The driven axle of a small kit-built robot carries a gear in the middle and a wheel at each end. A child pushes it through them by thumb.

Datum: the robot's centre plane.
- It turns directly in 4.2 mm coated holes in two steel strips, whose faces lie 19.9 and 20.7 mm each side of the datum.
- Collars fill the space from 20.9 to 27.3 mm, and wheel hubs from 27.3 to 40.1 mm.
- Every hub has a soft three-sided bore: 4 mm over its rounded corners, with flats 1.5 mm from the axis and a rib 0.2 mm high on each flat to grip the axle.
- Total width must stay under 90 mm.
- Torque up to 30 mN m with the wheels held; about 0.5 N on each wheel.
- The push through each hub is about 30 N.
- It must not scrape the hubs, hurt fingers or rust in a dry room.
- 50,000 a year.

Strength is no issue: taken as a plain 3 mm rod, 30 mN m gives under 6 MPa. The holes and hubs set the section, a 4 mm round with three flats. Its corners run in the 4.2 mm holes with 0.2 mm of play, so no bushes are needed, and the flats turn the hubs without pins or screws.

Length is 80.5 mm. That passes through both hubs and leaves 0.2 mm proud at each end, so all but about 0.1 mm of each wheel's grip, lost to the chamfer, is used and little sticks out.

I form it from C10C wire, pressing the flats in a die instead of milling them. It wastes no metal and leaves no burrs along the corners to scrape the soft bores. Both ends have a 0.7 mm chamfer to find the hub and spare the thumb. One of 0.3 mm breaks only the rounded corners: it ends 1.7 mm from the axis, so each flat still meets the end in a square edge 1.6 mm long, which can scrape the hubs' ribs and hurt the thumb. At 0.7 mm it ends 1.3 mm from the axis, level with the tops of the ribs, and takes at least 0.2 mm off these edges too. Nickel plating keeps off rust and gives a smooth running surface.

The model, in CadQuery:

```python
"""Rear axle."""

import cadquery as cq

AXLE_D, AXLE_FLAT = 4, 1.5  # over the corners; axis to flat. As in all such kits, they run straight in the coated holes
AXLE_CHAMFER = 0.7  # deep enough to break the ends of the flats too
REAR_AXLE_L = 80.5


def triflat(length):
    """The kit's axle section: round, with three flats."""
    return (
        cq.Workplane("XY")
        .polygon(3, 4 * AXLE_FLAT)
        .extrude(length, both=True)
        .rotate((0, 0, 0), (0, 0, 1), 30)
    )


length = REAR_AXLE_L

result = (
    cq.Workplane("XY")
    .cylinder(length, AXLE_D / 2)
    .edges("%CIRCLE")
    .chamfer(AXLE_CHAMFER)
    .intersect(triflat(length))
)
```
